- This part joins a small gear motor to the neck of a robot, standing over the worm that it drives.
- Datum: the neck's flat top (z = 0) and the worm's vertical axis.
- Neck: 44 mm wide; it ends 16 mm behind the axis. M3 threads at (±18, ±11).
- A ball bearing, 12 x 24 x 6, lies in the neck flush with z = 0. Its inner ring is 15.8 mm across and turns. The neck does not stop it from rising, and the worm can push it up with 125 N.
- Motor: 32 mm across, 190 g, with a boss 16 mm across and 2 high, and four M3 threads, 5 deep, at 45° on a 26 mm circle.
- Motor torque 0.2 N·m.
- Make 1,000 a year.

A flat plate is enough, so it is laser cut from 5 mm aluminium 6061, then drilled, countersunk and counterbored. It measures 46 x 32 mm with 4 mm corners and ends flush with the neck's rear edge.

The 16 mm centre hole locates the motor's boss. Alone, it would leave only 0.1 mm all round the bearing's turning inner ring, while the neck's screw holes let the plate shift by 0.2 mm, so the ring could rub on the plate. The underside therefore has a recess round the hole, 18 mm across and 0.5 mm deep, which leaves 1.1 mm all round the ring, and 0.9 mm when the plate has shifted. The metal round it covers the outer ring and so takes the worm's 125 N upward push, without a separate retainer.

The motor's screws must come from below, where the plate lies flat on neck and bearing. They are countersunk M3, sunk 1.7 mm, which leaves 3.3 mm of plate under each head. An M3 x 8 then reaches 3 mm into the motor.

The neck's screws go in from above through 3.4 mm holes. Their 5.5 mm heads stay 2.3 mm clear of the motor's body.

CAD program (CadQuery, mm):

```python
"""Motor plate."""

import cadquery as cq

SIDES = (1, -1)
CLEAR = {3: 3.4, 4: 4.5, 5: 5.5, 6: 6.2}  # clearance holes for screws
SINK = {3: 6.8, 4: 9}  # countersinks
MODULE = 1
FORK_W = 44
WORM_D = 16
WHEEL_TEETH = 40
WORM_Y = (WORM_D + MODULE * WHEEL_TEETH) / 2
TILT_MOTOR_PCD, TILT_MOTOR_BOSS, MOTOR_PLATE_T = 26, 16, 5
RING_RECESS = (18, 0.5)  # across and deep; it clears the bearing's turning inner ring
MOTOR_PLATE_SCREWS = [(s * 18, WORM_Y + t * 11) for s in SIDES for t in SIDES]

plate = (
    cq.Workplane("XY")
    .rect(FORK_W + 2, 32)
    .extrude(MOTOR_PLATE_T)
    .edges("|Z")
    .fillet(4)
    .faces(">Z")
    .workplane(origin=(0, 0, 0))
    .hole(TILT_MOTOR_BOSS)
    .pushPoints([(x, y - WORM_Y) for x, y in MOTOR_PLATE_SCREWS])
    .hole(CLEAR[3])
    .faces("<Z")
    .workplane(origin=(0, 0, 0))
    .circle(RING_RECESS[0] / 2)
    .cutBlind(-RING_RECESS[1])
    .faces("<Z")
    .workplane(origin=(0, 0, 0))
    .polarArray(TILT_MOTOR_PCD / 2, 45, 360, 4)
    .cskHole(CLEAR[3], SINK[3], 90)
)

result = plate
```
